- This is the shell of the roller that turns a conveyor's felt belt at each end of a cutting table.
- The felt is 1680 mm wide and 4 mm thick, and its inner face runs 60 mm above the roller's axis.
- End discs are made to suit the shell and welded to it. Their rims keep the belt from wandering off.
- A 25 mm shaft runs through both discs.
- Load: up to 400 N of belt pull, spread over the width. The belt moves at about 500 mm/s.
- A roller that bows would make the belt track badly; keep the bow under 0.2 mm.
- Yearly need: 300.

With the felt 60 mm above the axis, the outside diameter must be 120 mm. What remains is the wall, the length and how to get a true surface.

I take drawn S235 tube with a 3 mm wall and saw it to length. At 500 mm/s, about 80 rpm, its drawn surface is true enough to leave unturned, which saves machining a piece 1.7 m long. S235 also welds readily to the discs.

The section's second moment is 1.89 million mm⁴. The felt turns back round the roller, so both its runs pull, and the shell carries up to 2 × 400 = 800 N. With that spread over 1690 mm, the bow is 5WL³/384EI = 0.13 mm, still inside 0.2 mm. A thicker wall would only add weight for the fitter to lift.

The length of 1690 mm leaves the felt 5 mm free on each side before it meets a rim.

The model, in build123d:

```python
"""Roller tube."""

from build123d import *

Z = Vector(0, 0, 1)
ROLLER_D = 120
ROLLER_WALL = 3
ROLLER_L = 1690
LOW = (Align.CENTER, Align.CENTER, Align.MIN)
CUT = Mode.SUBTRACT


def at(point, way=Z, x_dir=None):
    return Plane(origin=point, x_dir=x_dir, z_dir=way).location


def boss(d, points, way, length, mode=Mode.ADD):
    with Locations(*[at(p, way) for p in points]):
        Cylinder(d / 2, length, align=LOW, mode=mode)


def disc(d, z0, z1, mode=Mode.ADD):
    boss(d, [Z * z0], Z, z1 - z0, mode)


outside = ROLLER_D
bore = ROLLER_D - 2 * ROLLER_WALL
z0 = -ROLLER_L / 2
z1 = ROLLER_L / 2

with BuildPart() as part:
    disc(outside, z0, z1)
    disc(bore, z0, z1, CUT)

result = part.part
```
